- At a robot's elbow, a 32 mm cable conduit crosses a lever that always stays level. As the arm folds, slack has to pass from one side of the lever to the other. This part keeps the conduit on its path and lets it slide.
- The seat is a machined aluminium pad, 70 mm long and 21.5 mm wide, with two M6 threads 53 mm apart, 12.5 mm from one long edge.
- From the middle of the pad, the conduit's axis is 25 mm up and runs across the pad's length.
- The conduit comes in at changing angles on both sides.
- It slides at every cycle, dry, in paper dust.
- 300 a year; the conduit's end is free at assembly.

Here the conduit must run free, so the hole is 39 mm, with 7 mm of play for a conduit that arrives at an angle. Acetal slides dry and needs no grease that would hold dust. The block is milled from plate, 70 × 25 × 48 mm; centred on its screws, it stands 3.5 mm over one edge of the pad.

Both mouths flare by 3 mm at 45°. A conduit that arrives at a smaller angle still bears on the edge where the flare meets the hole. Left blunt, that edge would wear it, so it is rounded with a radius of 5 mm. The large hole makes the block thin: 3.5 mm remain over it, 0.5 mm at the very rim of the flare, and 2.9 mm beside the screw holes. That is acceptable for a guide that clamps nothing, but the rim may chip if it is knocked.

The foot is closed. A 16 mm slot in it would let the block pinch its conduit, but a conduit that lies at the bottom of the hole would sink 0.4 mm into the slot and rub on its two edges at every cycle. Nothing is pinched here, so there is no slot; 5.5 mm remain under the hole, and 2.5 mm under the rims of the flares. The 8.2 mm holes take steel sleeves, 40 mm long, so the M6 screws tighten on steel and not on acetal that would creep. The sleeves are slim, 8 mm outside and 6.4 mm inside: at the usual 10 N m a screw pulls with 10 kN, and would press their 18 mm² and the aluminium under them with 550 MPa. So these screws get only 3 N m, which makes about 170 MPa, and thread locker.

The model, in CadQuery:

```python
"""Conduit guide. On the level lever the conduit slides, and so passes its slack from one side of the elbow to the other.

The origin lies on the pad's face, midway between its two threads; the conduit runs along y, and z is up.
"""

import cadquery as cq

SADDLE = (70, 25, 48)
SADDLE_AXIS = 25
CLAMP_SCREWS = 53
CLAMP_SLEEVE = (6.4, 8, 40)
SLEEVE_PROUD = 0.2
SLIDING_BORE = 39
BELL_MOUTH = 3
MOUTH_ROUND = 5  # radius where a flare meets the hole, for the conduit bears there


def saddle_block(opening, mouth):
    r, end = opening / 2, SADDLE[1] / 2
    saddle = (
        cq.Workplane("XY")
        .box(*SADDLE, centered=(True, True, False))
        .edges("|Y")
        .fillet(1)
        .faces(">Z")
        .workplane(origin=(0, 0, SADDLE[2]))
        .rarray(CLAMP_SCREWS, 1, 2, 1)
        .cboreHole(CLAMP_SLEEVE[1] + 0.2, 11, SADDLE[2] - CLAMP_SLEEVE[2] + SLEEVE_PROUD)
    )
    # The hole with both its flares
    profile = (
        cq.Sketch()
        .polygon([(0, -end), (r + mouth, -end), (r, mouth - end), (r, end - mouth), (r + mouth, end), (0, end), (0, -end)])
        .vertices("<<X[1]")
        .fillet(MOUTH_ROUND)
    )
    hole = (
        cq.Workplane("XY", origin=(0, 0, SADDLE_AXIS))
        .placeSketch(profile)
        .revolve(360, (0, 0, 0), (0, 1, 0))
    )
    return saddle.cut(hole)


result = saddle_block(SLIDING_BORE, BELL_MOUTH)
```
